A toy robot carries its shield on a small angled handle, one per robot and 100,000 a year. Take the corner where the handle's two axes cross as datum; the limbs open to 103°. One limb plugs into the fist, whose socket begins 5.5 mm from the corner. This socket is 10.2 mm deep and tapers from 5.25 mm at its mouth, where a flare to 5.85 mm takes up the first 0.5 mm. A 1.6 mm hole in its floor lets the air out. A 3.5 × 1 mm O-ring, 7.6 mm inside the mouth where the bore is 5.1 mm, must hold the shield at any angle and still let a child pull it out. The other limb is fixed for good in an ABS socket in the back of the shield, 5.1 mm wide at its mouth, from 5 to 15.5 mm from the corner. The shield weighs up to 16 g, and a toy test pulls it away along this second limb with 90 N.

Both limbs lie in one plane, so a simple two-part mould can split the handle along it. ABS matches the shield and glues well to it.

Each limb ends in a 5 mm peg with a slight taper. The fist peg is 10 mm long and has a groove 3.5 mm across and 1.3 mm wide. There the 5.1 mm bore squeezes the ring from 1 to about 0.8 mm. The shield peg is plain and ends about 1 mm short of its socket's floor, which leaves room for the mark of the gate at that end.

Flats make the handle 4.4 mm thick, and in the shield's socket they leave a way out for air and spare glue. A ball at the corner adds material where the limbs meet.

The 90 N pull bends the fist peg where the flare of its socket ends, 6 mm from the corner: 90 × cos 13° × 6 mm over 12.2 mm³ is about 43 MPa. That is close to the yield of ABS, so this must be tested.

The model, in FreeCAD:

```python
"""Shield handle."""

import math
import FreeCAD as App
import Part
from FreeCAD import Vector

PIN_DRAFT = 0.6  # degrees, the taper of the pegs
FAR = 60  # a length that reaches past the whole handle
PLAY = 0.1
RIGHT_ARM_RAISED = 51
ELBOW_BEND = 24
GRIP_D = 5
GRIP_FLATS = 4.4
GRIP_L = 10
GRIP_GROOVE_AT = 7.6
GRIP_GROOVE_D = 3.5
GRIP_GROOVE_W = 1.3
SHIELD_YAW = 27
HANDLE_RISE = 5.5
HANDLE_NECK = 5
HANDLE_SHORT = 0.6  # the handle's gated end stands clear of the floor of the shield's socket


def slope(degrees):
    return math.tan(math.radians(degrees))


def polar(r, degrees):
    return r * math.cos(math.radians(degrees)), r * math.sin(math.radians(degrees))


def spindle(profile, angle):
    """A body turned from (length, radius) about an axis in the parting, at an angle from +x."""
    x, z = polar(1, angle)
    along, across = Vector(x, 0, z), Vector(-z, 0, x)
    ends = [(p[0] + way * p[1] * slope(4), 0) for p, way in ((profile[-1], 1), (profile[0], -1))]
    points = [along * length + across * radius for length, radius in [*profile, *ends]]
    face = Part.Face(Part.makePolygon(points + points[:1]))
    return face.revolve(Vector(0, 0, 0), along, 360)


def peg_profile(mouth, grooved=True):
    """An accessory peg that enters its socket at mouth."""

    def flank(depth):
        return mouth + depth, GRIP_D / 2 - depth * slope(PIN_DRAFT)

    a, b = GRIP_GROOVE_AT - GRIP_GROOVE_W / 2, GRIP_GROOVE_AT + GRIP_GROOVE_W / 2
    groove = [flank(a - PLAY / 2), (mouth + a, GRIP_GROOVE_D / 2), (mouth + b, GRIP_GROOVE_D / 2), flank(b + PLAY / 2)]
    return flank(0), *groove * grooved, flank(GRIP_L - 0.6), (mouth + GRIP_L, flank(GRIP_L)[1] - 0.5)


FIST_AXIS = Vector(0, *polar(1, 180 - RIGHT_ARM_RAISED - ELBOW_BEND))
SHIELD_AXIS = Vector(*polar(1, SHIELD_YAW - 90), 0)
HANDLE_ANGLE = math.degrees(FIST_AXIS.getAngle(SHIELD_AXIS))

handle = spindle(((0, GRIP_D / 2), *peg_profile(HANDLE_RISE)), -90)
handle = handle.fuse(
    spindle(((0, GRIP_D / 2), *peg_profile(HANDLE_NECK - HANDLE_SHORT, grooved=False)), 90 - HANDLE_ANGLE)
)
handle = handle.fuse(Part.makeSphere(GRIP_D / 2 + 0.3)).removeSplitter()
handle = handle.common(Part.makeBox(FAR, GRIP_FLATS, FAR, Vector(-FAR / 2, -GRIP_FLATS / 2, -FAR / 2)))

result = handle.removeSplitter()
Part.show(result)
```
